- The bar across each end of an indoor robot that touches an obstacle first and pushes two sprung plungers. Six a year.
- Datum: midway between the plungers, on the bar's centreline; x points outward, y across.
- Plungers at y = ±136. Each ends in a 7 mm round nose along x, with 16.6 mm between the 14 mm collar behind the bar and the 12 mm washer before it.
- Each plunger moves 10 mm inward by itself, so the bar must tilt 2.1° either way without jamming. A hard knock squeezes a rubber stop by up to 2 mm more.
- The robot's skirt: 470 mm wide, front face at x = -21, corners R75. The bar must guard the corners and never touch the skirt.
- Load: 200 N, the most the tyres can push, anywhere on the front.
- Seen and touched by the public.

A 16 × 2 mm steel tube fits between collar and washer with 0.3 mm of float on each side, which the tilt uses. Both ends bend back at R24 with 4 mm of straight leg, so no open end points outward. The soft stem of the plug in each end is 7 mm long and reaches 3 mm into the bend, where the bore has moved aside by only 0.2 mm. The bar comes closest to the skirt in a hard knock on one side, with one plunger 12 mm in and the other out. With the skirt's front at x = -21, the back of the straight front would then run into it by about 0.1 mm near y = ±163, however short the legs. The plungers' designer is therefore asked for collars 1 mm longer outward, with the noses set out as far, which puts the skirt's front at x = -22. This leaves 0.9 mm behind the straight front, and 1.9 mm between the skirt's corner and the leg with its 2 mm plug; legs of 8 mm would still run into the corner, by 0.9 mm.

Two slots are milled through both walls, 7.2 mm high. The one at y = -136 is 8 mm long and acts as the pivot: tilting 2.1° through 16 mm of tube needs 7.6 mm. The other is 9.6 mm long and also takes the change in spacing and the plungers' tolerances.

The slots are the weak point. A 200 N push at the end of the straight front, 66 mm outside a plunger, gives 13.2 N m on about 118 mm³, or 112 MPa, half of S235's yield. The bar is powder coated, except in the slots and on a spot 18 mm across round each (the 14 mm collar can shift 1.3 mm either way), front and back, which are masked and greased: the tilt takes 0.49 mm of the 0.6 mm of float, and a coat of 0.08 mm on each side would leave only 0.44 mm.

The model, in build123d:

```python
"""Bumper bar."""

from build123d import *

FORE = (1, 0, 0)
BAR_Y = 226
BAR_D = 16
BAR_WALL = 2
BAR_R = 24
BAR_LEG = 4  # legs of 8 would touch the skirt in a hard knock
PLUNGER_Y = 136
NOSE_HOLE = 7.2
# Masked from the powder coat, with a spot 18 across round each, front and back
NOSE_SLOTS = {-PLUNGER_Y: 8, PLUNGER_Y: 9.6}

back = -BAR_R - BAR_LEG
with BuildPart() as part:
    with BuildLine() as path:
        FilletPolyline((back, -BAR_Y), (0, -BAR_Y), (0, BAR_Y), (back, BAR_Y), radius=BAR_R)
    with BuildSketch(Plane((back, -BAR_Y, 0), z_dir=FORE)):
        Circle(BAR_D / 2)
        Circle(BAR_D / 2 - BAR_WALL, mode=Mode.SUBTRACT)
    sweep(path=path.line)
    with BuildSketch(Plane.YZ):
        for y, length in NOSE_SLOTS.items():
            with Locations((y, 0)):
                SlotOverall(length, NOSE_HOLE)
    extrude(amount=BAR_D, both=True, mode=Mode.SUBTRACT)

result = part.part
```
